In a robot arm's gearbox this gear takes the drive from a 10-tooth pinion of module 0.5 with a profile shift of +0.4 module, 10.7 mm away, and passes it to an output gear on its own 2 mm shaft, but must let go at 0.18 to 0.31 N m, either way round, when a pupil blocks the joint. With z up from the gearbox's inner floor, the output gear offers four sprung pawls near 72, 108, 252 and 288 degrees, from z = 0.1 to 5.2, with crests at a radius of 6.42 mm, and has a recess in its top, 8.6 mm wide and down to z = 3.1. The driving pinion spans z = 1.9 to 6.6 with a larger wheel right above it, a second pinion, 6.35 mm across, comes down the common shaft to z = 4.3, and the clutch stays dry; 300,000 a year.

Gear and clutch have to share 6.6 mm of height, so I put the clutch inside the gear. The rim has 32 teeth, 4.3 mm wide: at 0.31 N m the tooth load is 0.31 / 0.008 = 39 N.

Inside is a ring of 6.1 mm radius with ten notches. Ten gives a pitch of 36 degrees, which all four pawls fit at once. Between notches each pawl is lifted by 6.42 - 6.1 = 0.32 mm, and that lift sets the slip torque. The notch edges are rounded to 0.4 mm, and a chamfer at the mouth leads the pawls in.

The second pinion needs room on the same shaft. A cup of 6.7 mm bore sinks into the web for it and dips into the output gear's recess, with a 2.1 mm shaft hole in its floor.

I mould it in acetal, which slides dry and makes good small teeth. The gate sits in a 0.4 mm pocket in the web, away from teeth and notches, so its stub touches nothing.

The part in CadQuery (millimetres):

```python
"""Clutch gear. z = 0 is the underside of its teeth, 2 mm above the gearbox's inner floor."""

import math
import cadquery as cq

DRAFT, LEAD_IN = 0.6, 0.3
THIN = 1.6
PLAY = 0.2
MODULE = 0.5
WHEEL_TEETH = 32
BACKLASH = 0.04
WHEEL_ADDENDUM = 1.1
GEAR_BORE = 2.1
GEAR_FACE = 2
CLUTCH_FACE = 4.3
GREY_PINION = 4.7
GEAR_GAP = 0.4
END_PLAY = 0.1
DIMPLE_DEPTH = 0.4
GATE_POCKET = 1.4
CLUTCH_GATE = (4.4, 0)
CLUTCH_WEB = 1
CUP_D = 6.7
CUP_WALL = 0.85
CLUTCH_R = 6.05
RING_R = 6.1
NOTCH_R = 6.48
CLUTCH_NOTCHES = 10
NOTCH_HALVES = (12, 10)
PAWL_ROUND = 0.4
BOX_SEAM = 20
RECESS_DEPTH = 6
BROWN_Z = BOX_SEAM - GEAR_FACE / 2
UPPER_Z = BROWN_Z - GEAR_GAP - GEAR_FACE
LOWER_Z = UPPER_Z - GEAR_GAP - GEAR_FACE
FIRST_BOSS_TOP = LOWER_Z - GREY_PINION - END_PLAY
BLUE_Z = FIRST_BOSS_TOP + PLAY
CUP_FLOOR = UPPER_Z - GREY_PINION - END_PLAY
JOURNAL_TOP = RECESS_DEPTH + THIN + END_PLAY


def polar(r, degrees):
    return (r * math.cos(math.radians(degrees)), r * math.sin(math.radians(degrees)))


def teeth(module, count, addendum=1, backlash=BACKLASH, dedendum=1.25):
    """Involute teeth of 20 degrees with full-round roots, the first on +x."""
    pitch_r, pressure, pitch = module * count / 2, math.radians(20), 360 / count
    base_r, tip_r, root_r = pitch_r * math.cos(pressure), pitch_r + module * addendum, pitch_r - module * dedendum
    thick = module * math.pi / 2 - backlash

    def roll(r):
        return math.acos(min(base_r / r, 1))

    def half(r):
        return math.degrees(thick / 2 / pitch_r + math.tan(pressure) - pressure - math.tan(roll(r)) + roll(r))

    def gap_bottom(r):
        """How deep an arc reaches that leaves both flanks of a gap at radius r."""
        gap = math.radians(pitch / 2 - half(r))
        return r * math.cos(gap) - r * math.sin(gap) * (1 - math.sin(gap + roll(r))) / math.cos(gap + roll(r))

    foot_r = min((root_r + module * k / 100 for k in range(100)), key=lambda r: abs(gap_bottom(r) - root_r))
    mid_r = (foot_r + tip_r) / 2
    profile = cq.Workplane("XY").moveTo(*polar(foot_r, -half(foot_r)))
    for k in range(count):
        a = pitch * k
        profile = (
            profile
            .threePointArc(polar(mid_r, a - half(mid_r)), polar(tip_r, a - half(tip_r)))
            .lineTo(*polar(tip_r, a + half(tip_r)))
            .threePointArc(polar(mid_r, a + half(mid_r)), polar(foot_r, a + half(foot_r)))
            .threePointArc(polar(root_r, a + pitch / 2), polar(foot_r, a + pitch - half(foot_r)))
        )
    return profile.close()


def spin(*points):
    """Revolves an (r, z) profile about z."""
    return cq.Workplane("XZ").polyline(points).close().revolve(360, (0, 0), (0, 1))


def post(d, z0, z1, lead, draft=DRAFT):
    """A round boss, d across at its foot z0, with a lead-in at its tip."""
    way, r = math.copysign(1, z1 - z0), d / 2 - abs(z1 - z0) * math.tan(math.radians(draft))
    return spin((0, z0), (d / 2, z0), (r, z1 - way * lead), (r - lead, z1), (0, z1))


def bore(d, z0, z1, lead, draft=0):
    """A hole, d across at its mouth z0, with a lead-in there."""
    way, r = math.copysign(1, z1 - z0), d / 2 - abs(z1 - z0) * math.tan(math.radians(draft))
    return spin((0, z0), (d / 2 + lead, z0), (d / 2, z0 + way * lead), (r, z1), (0, z1))


def notched_ring(z0, z1):
    pitch, (mouth, floor) = 360 / CLUTCH_NOTCHES, NOTCH_HALVES
    ring = cq.Workplane("XY", origin=(0, 0, z0)).moveTo(*polar(RING_R, -mouth))
    for k in range(CLUTCH_NOTCHES):
        a = pitch * k
        ring = (
            ring
            .lineTo(*polar(NOTCH_R, a - floor))
            .threePointArc(polar(NOTCH_R, a), polar(NOTCH_R, a + floor))
            .lineTo(*polar(RING_R, a + mouth))
            .threePointArc(polar(RING_R, a + pitch / 2), polar(RING_R, a + pitch - mouth))
        )
    return (
        ring.close().extrude(z1 - z0)
        .edges("|Z")
        .filter(lambda e: math.hypot(e.Center().x, e.Center().y) < (RING_R + NOTCH_R) / 2)
        .fillet(PAWL_ROUND)
    )


def make_clutch_gear():
    skirt, web, floor = JOURNAL_TOP + PLAY - BLUE_Z, CLUTCH_FACE - CLUTCH_WEB, CUP_FLOOR - BLUE_Z
    gear = teeth(MODULE, WHEEL_TEETH, addendum=WHEEL_ADDENDUM).extrude(CLUTCH_FACE)
    gear = gear.union(cq.Workplane("XY").circle(14.7 / 2).extrude(skirt))
    gear = gear.cut(notched_ring(skirt, web))
    gear = gear.cut(bore(2 * CLUTCH_R, skirt, web, lead=0.5))  # leads the pawls in
    # The second pinion on the common shaft stands in a cup
    gear = gear.union(post(CUP_D + 2 * CUP_WALL, web, floor - CLUTCH_WEB, lead=LEAD_IN))
    gear = gear.cut(bore(CUP_D, CLUTCH_FACE, floor, lead=0.2, draft=DRAFT))
    gear = gear.cut(bore(GEAR_BORE, floor - CLUTCH_WEB, floor, lead=0.15))
    gate = cq.Workplane("XY", origin=(*CLUTCH_GATE, CLUTCH_FACE)).circle(GATE_POCKET / 2).extrude(-DIMPLE_DEPTH)
    return gear.cut(gate)


result = make_clutch_gear()
```
